- Clear cover over the round display in the chest of a child's clock.
- It fills a 32 mm hole in an ABS wall 1.8 mm thick. All depths are from the wall's outer face, on the hole's axis.
- The display glass lies 5.6 mm deep. The flat front of its frame lies at 4.4 mm and has a 31 mm round opening.
- Moving keys surround the hole behind the wall and come in to a radius of 18 mm.
- A child's thumb, 10 mm across, pushes with 30 N in the middle. The cover may neither drop in nor be picked out.
- It is wiped with a damp cloth and must stay clear.
- 50,000 a year.

A child must not be able to push this in or pick it out, so it goes in from behind and is held both ways. A shoulder reaches 1.25 mm behind the wall and is welded there. Below it a skirt runs down to 4.4 mm and stands on the display's frame, so a thumb loads the frame and not the weld alone. The skirt's radius of 17.3 mm leaves 0.7 to the keys.

The weld is ultrasonic, and a flat shoulder would have nothing on it to melt first. So the shoulder carries a pointed ridge all round at a radius of 16.6 mm, 0.3 high and 0.6 wide at its foot.

Acrylic is clear and hard enough to wipe, and it is injection moulded in polished steel, with the gate on the hidden skirt. The pane is 2.1 mm thick in the middle. Supported at a radius of 15.5, it sees about 8 MPa under 30 N, far below what acrylic bears.

The front is crowned: its middle is level with the chest, its edge 0.6 mm lower. Its edge has 0.1 mm of play in the hole and tapers slightly for the mould.

CAD program (build123d, mm):

```python
"""Window."""

from build123d import *

WALL = 1.8
WINDOW_D = 32
WINDOW_CROWN = 0.6
FRAME_DEPTH = 4.4
# Ridge on the shoulder, which melts in the ultrasonic weld
RIDGE_R = 16.6
RIDGE_HIGH = 0.3
RIDGE_W = 0.6


def sphere_radius(r, rise):
    """Of a dome that rises so far over a circle of radius r."""
    return (r ** 2 + rise ** 2) / (2 * rise)


r = WINDOW_D / 2 - 0.1
with BuildPart() as window:
    with BuildSketch(Plane.XZ):
        with BuildLine():
            RadiusArc((0, 0), (r - 0.05, -WINDOW_CROWN), sphere_radius(r - 0.05, WINDOW_CROWN))
            Polyline((r - 0.05, -WINDOW_CROWN), (r, -WALL), (RIDGE_R - RIDGE_W / 2, -WALL), (RIDGE_R, RIDGE_HIGH - WALL), (RIDGE_R + RIDGE_W / 2, -WALL), (r + 1.35, -WALL), (r + 1.4, -FRAME_DEPTH), (r - 0.3, -FRAME_DEPTH), (r - 0.5, -2.3), (0, -2.1), (0, 0))  # flange
        make_face()
    revolve(axis=Axis.Z)

result = window.part
```
